On a folding drone, each open arm lies in a fixed half shell, and a tongue on the arm fills the shell's open side. This part locks the two together by hand.

Stations run outward along the arm from the half shell's root face, in mm:
- Shell and tongue form a cone, 50.6 diameter at 1 and 45.6 at 28. The tongue joins it only at 10.
- Beyond it the arm carries an external M45 × 2 thread, from 31.5 to 53.
- The arm is a 40 mm tube. The part stays on it when the arm is folded, and must free the cone within 35 mm of travel.
- Wear and casting tolerance must be taken up.
- The rotor's peak lift bends the joint with 132 N m at the face.
- Wet or muddy hands, farm chemicals, no tools.
- 18,000 a year.

A threaded sleeve with a matching cone draws shell and tongue together all round, without tools. Glass-filled nylon doesn't corrode, and moulding suits 18,000 a year. The thread is turned afterwards, which spares an unscrewing core.

The sleeve fits from station 5 to 53. The 5 mm left at the face lets it run on by 4 mm as the joint wears, which takes up 0.37 mm on the radius. Each turn closes the cone by 0.19 mm. The thread's lead angle is under 1°, so a steady load can't unscrew it. Vibration still can, so the pilot checks by hand that every sleeve is tight before each flight. Eight turns free the thread, and the sleeve then slides clear, 30 mm in all.

The mouth is 54.6 mm outside, which leaves a 2.4 mm wall there. This ring resists the joint's spreading, so it is the place to watch in a load test. The outside tapers toward the far end, and eighteen ribs give a wet hand its grip.

CAD program (build123d, mm):

```python
"""Lock sleeve. x runs outward along the arm; the half shell's root face, station 0 in the brief, lies at x = 30."""

import math
from build123d import *

CUT = Mode.SUBTRACT
UP = (Align.CENTER, Align.CENTER, Align.MIN)
X = Vector(1, 0, 0)
SOCKET_FACE = 30
CRADLE_END = 58
LOCK_D = 45
LOCK_CORE = 42.9
LOCK_START = 67
CONE_X = 31
SLEEVE_START, SLEEVE_END = SOCKET_FACE + 5, 83  # it can run on 4 mm, which takes up 0.37 mm on the cone's radius
CONE_START, CONE_END = 25.3, 22.8  # radii of the cone that the sleeve grips


def sin(degrees):
    return math.sin(math.radians(degrees))


def cos(degrees):
    return math.cos(math.radians(degrees))


def tan(degrees):
    return math.tan(math.radians(degrees))


def peg(at, way, d, length, draft=0.0, mode=Mode.ADD):
    """A round boss or hole from a point along a direction; it narrows by the draft angle."""
    with Locations(Plane(Vector(at), z_dir=way)):
        if draft:
            Cone(d / 2, d / 2 - length * tan(draft), length, align=UP, mode=mode)
        else:
            Cylinder(d / 2, length, align=UP, mode=mode)


def outline(plane, points, radius=0, inset=0):
    with BuildSketch(plane) as sketch:
        Polygon(*points, align=None)
        if inset:
            offset(amount=-inset, kind=Kind.INTERSECTION)
        if radius:
            fillet(sketch.vertices(), radius)
    return sketch.sketch


def turned(points, axis=Axis.Z, mode=Mode.ADD):
    """A profile of (radius, station) revolved about Z or X."""
    section = outline(Plane.XZ, points if axis == Axis.Z else [(x, -r) for r, x in points])
    revolve(section, axis, mode=mode)


def cone_radius(x):
    return CONE_START + (CONE_END - CONE_START) * (x - CONE_X) / (CRADLE_END - CONE_X)


moulded = False

mouth, throat = (LOCK_CORE / 2, LOCK_CORE / 2 + 0.2) if moulded else (LOCK_D / 2, LOCK_D / 2)
with BuildPart() as piece:
    turned([(0, SLEEVE_START), (27.3, SLEEVE_START), (26.2, SLEEVE_END - 18), (24.8, SLEEVE_END - 1), (24, SLEEVE_END), (0, SLEEVE_END)], Axis.X)
    for angle in range(10, 360, 20):  # grip ribs
        peg((SLEEVE_START, 26.4 * cos(angle), 26.4 * sin(angle)), X, 3.4, 26, draft=1)
    turned([(0, SLEEVE_START), (cone_radius(SLEEVE_START), SLEEVE_START), (CONE_END, CRADLE_END), (CONE_END - 0.1, LOCK_START),
            (throat, LOCK_START), (mouth, SLEEVE_END), (0, SLEEVE_END)], Axis.X, CUT)

result = piece.part
```
